A panel of 840 x 1070 closes the clean-air chamber in an air shower's wall. Design the seal between panel and wall. The chamber has about 400 Pa, and the panel comes off for each filter change while the seal stays on the wall.

Datum: the panel's centre. The wall's opening is 770 x 1000. Twenty-two M5 screws run round the panel: at y ±518, x ±80.6, ±241.8 and ±403; and at x ±403, y 0, ±172.7 and ±345.3. Each passes a washer 15 across and 2 thick, which sets the gap between wall and panel. The seal should hold these washers in place while the panel is off. Two hanging pins with collars of 14 stand on the wall at x ±325, y 518.

The seam is wiped daily with detergent or alcohol, at 5 to 40 °C. The number is 600 a year.

The washers fix the gap at 2, so the seal's thickness sets its squeeze. I take 3 mm closed-cell foam, pressed by a third. That is soft enough for a thin panel to press it down between screws 161 to 173 apart, and closed cells don't soak up cleaning fluid.

It is one frame, 836 x 1066 outside and 776 x 1006 inside, so it has no joints to leak at the corners. The band is 30 wide and centred on the screws. It ends 2 inside the panel's edge and 3 short of the wall's opening, so no foam is squeezed out into view or into the air.

All 24 holes are 14.5. The 15 mm washers stick in them when the panel is off, and the pins' collars of 14 pass freely. Beside each hole 7.75 of foam remain, so the seal runs on past every screw.

Self-adhesive foam stays on the wall. A laser cuts it to shape, which saves a large cutting die.

CAD program (build123d, mm):

```python
"""Nozzle panel gasket."""

from build123d import *

GASKET_T = 3
GASKET_W = 30
PANEL_W = 840
SCREW_INSET = 17
SCREW_BAYS, GASKET_STOP = (5, 6), 15  # the nozzle panel's screws pull it onto washers that stick in the gasket's holes
GRILLE_Z = (50, 615)
NOZZLE_PANEL_Z = (620, 1690)
HANGING_PINS = [(s * 325, (NOZZLE_PANEL_Z[1] - NOZZLE_PANEL_Z[0]) / 2 - SCREW_INSET) for s in (-1, 1)]
GRILLE_SCREW_X = 360
CUT = Mode.SUBTRACT


def length(span):
    return span[1] - span[0]


def plate(width, height, corner=0, window=None, holes=(), d=0):
    """A rectangular outline, with a window in its middle and holes of diameter d."""
    with BuildSketch() as outline:
        RectangleRounded(width, height, corner) if corner else Rectangle(width, height)
        if window:
            RectangleRounded(*window, mode=CUT)
        if holes:
            with Locations(*holes):
                Circle(d / 2, mode=CUT)
    return outline.sketch


def panel_screws(span):
    """Screws of a wall panel, about its middle."""
    x, y = PANEL_W / 2 - SCREW_INSET, length(span) / 2 - SCREW_INSET
    if span == GRILLE_Z:
        return [(i * GRILLE_SCREW_X, j * y) for i in (-1, 0, 1) for j in (-1, 1)]
    across, upward = SCREW_BAYS
    rim = [(x * (2 * k / across - 1), s * y) for k in range(across + 1) for s in (-1, 1)]
    return rim + [(s * x, y * (2 * k / upward - 1)) for s in (-1, 1) for k in range(1, upward)]


width, height = PANEL_W - 2 * SCREW_INSET, length(NOZZLE_PANEL_Z) - 2 * SCREW_INSET
window, holes = (width - GASKET_W, height - GASKET_W, 6), panel_screws(NOZZLE_PANEL_Z) + HANGING_PINS
with BuildPart() as part:
    extrude(plate(width + GASKET_W, height + GASKET_W, 3, window, holes, GASKET_STOP - 0.5), GASKET_T)

result = part.part
```
